When the sliding mast of a wall plastering robot comes down, a shock absorber on it lands on this bracket and stays there. The bracket stands on the rear face of an upright plate 20 mm thick, which has two M6 threads on its centreline, 7 and 71 mm below its top edge. The landing surface must be level and 93 mm above that edge. The absorber's round cap, 18 mm across, comes down 22 mm in front of the plate's rear face, and the mast itself passes 50 mm in front of it. The 3 mm hoist rope runs up behind the mast; with the mast fully raised, its near side comes to 38 mm in front of the plate's rear face. Brace brackets start 121 mm below the edge. The resting load is up to 660 N; the absorber takes out the landing speed. Mortar splashes reach it. Make 200 yearly.

The load stands in front of the plate that carries it, so the bracket is an upright with a ledge: one strip of S235, laser cut, bent once and powder coated against the wet mortar.

The upright sees the load at a lever of 22 + 2.5 mm: 660 N × 24.5 mm = 16 N m. At 45 × 5 mm, less a 6.6 mm screw hole, that is 101 MPa, well under the steel's 235. In 3 mm sheet the same width would reach about 270 MPa and stay bent.

The ledge reaches 34 mm forward of the plate's rear face. Its flat part starts 5 mm in front of that face, after the bend, so the cap, from 13 to 31 mm, lands wholly on flat metal, and 16 mm remain to the mast. The hoist rope comes closer, to 4 mm from the ledge with the mast fully raised, so the ledge must not grow longer.

The upright is 198 mm high and ends 105 mm below the plate's edge, clear of the brace. Two 6.6 mm holes take the screws.

The part in CadQuery (millimetres):

```python
"""Absorber rest. The mast's shock absorber lands on its top, z = 0."""

import cadquery as cq

CLEAR = {3: 3.4, 4: 4.5, 5: 5.5, 6: 6.6, 8: 9, 10: 11, 12: 13}
PLATE = 20  # aluminium flat bar
MAST_D = 40
GUIDE_H = 30
BACK_X = -MAST_D / 2 - GUIDE_H - PLATE
REST_W = 45
REST_T = 5
REST_Z = (1640, 1838)
REST_TIP = -36
REST_SCREW_Z = (1674, 1738)
REST_BOLTS = [(0, z) for z in REST_SCREW_Z]


def shifted(points, du=0, dv=0):
    return [(u + du, v + dv) for u, v in points]


bottom, top = REST_Z
tip = REST_TIP - BACK_X

rest = (
    cq.Workplane("XZ")
    .polyline([
        (tip, 0),
        (-REST_T, 0),
        (-REST_T, bottom - top),
        (0, bottom - top),
        (0, -REST_T),
        (tip, -REST_T),
    ])
    .close()
    .extrude(REST_W / 2, both=True)
)

# the bend, with inner radius REST_T
rest = rest.edges(cq.selectors.NearestToPointSelector((0, 0, -REST_T))).fillet(REST_T)
rest = rest.edges("<X and >Z").fillet(2 * REST_T)

screw_holes = (
    cq.Workplane("YZ", origin=(-REST_T, 0, 0))
    .pushPoints(shifted(REST_BOLTS, 0, -top))
    .circle(CLEAR[6] / 2)
    .extrude(REST_T)
)

result = rest.cut(screw_holes)
```
